- Seals the split between the halves of a drone's motor pod, which holds a power circuit board.
- Datum: motor axis, x outward along the arm.
- The arm tube and two solid stops hold the faces 1.2 mm apart. The stops, 4.6 mm across, stand at (39, ±17).
- Pod outside: radius 38; a nose out to radius 49 between y = ±21; a tube socket with ledges at y = ±19.5.
- Rooms to leave open: radius 35.5; a lamp room to x = 46, y = ±13; a lead passage at y = ±10 to x = -48.
- A 30 mm arm tube ends at x = -50, with a 5 mm rubber bung beyond it. The gasket must seal against both; the socket needs no seal beyond x = -61.
- Rain, warm electronics, 45 C air.
- 600 a year.

With the gap fixed at 1.2 mm by solid stops, thickness decides the seal: 1.5 mm sheet is squeezed by 20%. Silicone keeps its spring next to warm electronics.

The gasket follows the pod's outline and rooms, which leaves a rim only 2.5 mm wide round the main room. A cord would need a groove there, and the wall has no width for one. A flat gasket cut by laser needs none.

Where the tube enters, a flat gasket could leak at the corner between split and tube. Its inner edges there stand at y = ±14.5, half a millimetre inside the tube's radius, so they press on the bung and on the first 11 mm of tube. The gasket then stops at x = -61.

Holes of 5 mm clear the two stops by 0.2 mm all round, and locate the gasket while the pod is closed.

The part in build123d (millimetres):

```python
"""Pod gasket."""

from math import sqrt
from build123d import *

CORNER = 3.5
SEAL_T = 1.5
TUBE_D = 30


def both_sides(points):
    return [(x, s * y) for x, y in points for s in (1, -1)]


POD_R = 38
ROOM_R = 35.5
PASSAGE = 10
NOSE_R = 49
NOSE_HALF = 21
NOSE_CORNER = 2
SOCKET_END = -90
SOCKET_FOOT = 17.3
LEDGE_HALF = 19.5
EAR_HALF = 25
EAR_SPAN = (-87, -64)
SADDLE_END = -44
NOSE_SCREWS = both_sides([(39, 17)])
NOSE_STOP_D = 4.6
LENS_R = 46.5
LAMP_HALF = 13
GASKET_END, GASKET_PRESS = -61, 0.5  # its edges press on the bung and the tube
CUT = Mode.SUBTRACT


def outline(corners):
    """A face through corners (x, y), or (x, y, radius) where they are rounded."""
    with BuildSketch() as face:
        with BuildLine():
            Polyline(*[c[:2] for c in corners], close=True)
        make_face()
        for x, y, radius in (c for c in corners if len(c) > 2):
            fillet(face.vertices().sort_by_distance((x, y, 0))[0], radius)
    return face.sketch


def about_x(half):
    return half + [(x, -y, *r) for x, y, *r in reversed(half)]


def nearest(vertices, points):
    return [vertices.sort_by_distance((x, y, 0))[0] for x, y in points]


def layer(sketch, low, high, mode=Mode.ADD, plane=Plane.XY):
    """Extrudes a sketch from one height to another."""
    extrude(plane.offset(low) * sketch, amount=high - low, dir=plane.z_dir, mode=mode)


def perforated(sketch, holes):
    with BuildSketch() as face:
        add(sketch)
        for points, d in holes:
            with Locations(*points):
                Circle(d / 2, mode=CUT)
    return face.sketch


def on_circle(radius, y):
    return sqrt(radius ** 2 - y ** 2)


def pod_body(nose=True):
    with BuildSketch() as face:
        if nose:
            Circle(NOSE_R)
            Rectangle(NOSE_R, 2 * NOSE_HALF, align=(Align.MIN, Align.CENTER), mode=Mode.INTERSECT)
        Circle(POD_R)
        if nose:
            fillet(nearest(face.vertices(), both_sides([(on_circle(POD_R, NOSE_HALF), NOSE_HALF)])), CORNER)
            fillet(nearest(face.vertices(), both_sides([(on_circle(NOSE_R, NOSE_HALF), NOSE_HALF)])), NOSE_CORNER)
    return face.sketch


def pod_outline():
    with BuildSketch() as face:
        add(pod_body())
        add(outline(about_x([(0, LEDGE_HALF), (EAR_SPAN[1], LEDGE_HALF, CORNER), (EAR_SPAN[1] - 1.5, EAR_HALF, 2.5), (EAR_SPAN[0], EAR_HALF, 3), (SOCKET_END, SOCKET_FOOT)])))
        fillet(nearest(face.vertices(), both_sides([(-on_circle(POD_R, LEDGE_HALF), LEDGE_HALF)])), 10)
    return face.sketch


def pod_room():
    """Room for the controller, and the leads' passage to the tube."""
    with BuildSketch() as face:
        Circle(ROOM_R)
        add(outline(about_x([(0, PASSAGE), (SADDLE_END - 4, PASSAGE, CORNER)])))
    return face.sketch


def lamp_room():
    return outline(about_x([(LENS_R - 0.5, LAMP_HALF, CORNER), (ROOM_R - 8, LAMP_HALF, CORNER)]))


def pod_gasket_sketch():
    edge = TUBE_D / 2 - GASKET_PRESS
    with BuildSketch() as face:
        add(pod_outline())
        add(pod_room(), mode=CUT)
        add(lamp_room(), mode=CUT)
        add(outline(about_x([(SADDLE_END, edge), (GASKET_END, edge), (GASKET_END, POD_R), (SOCKET_END - 1, POD_R)])), mode=CUT)
    return perforated(face.sketch, [(NOSE_SCREWS, NOSE_STOP_D + 0.4)])


sketch = pod_gasket_sketch()
thickness = SEAL_T

with BuildPart() as piece:
    layer(sketch, 0, thickness)

result = piece.part
```
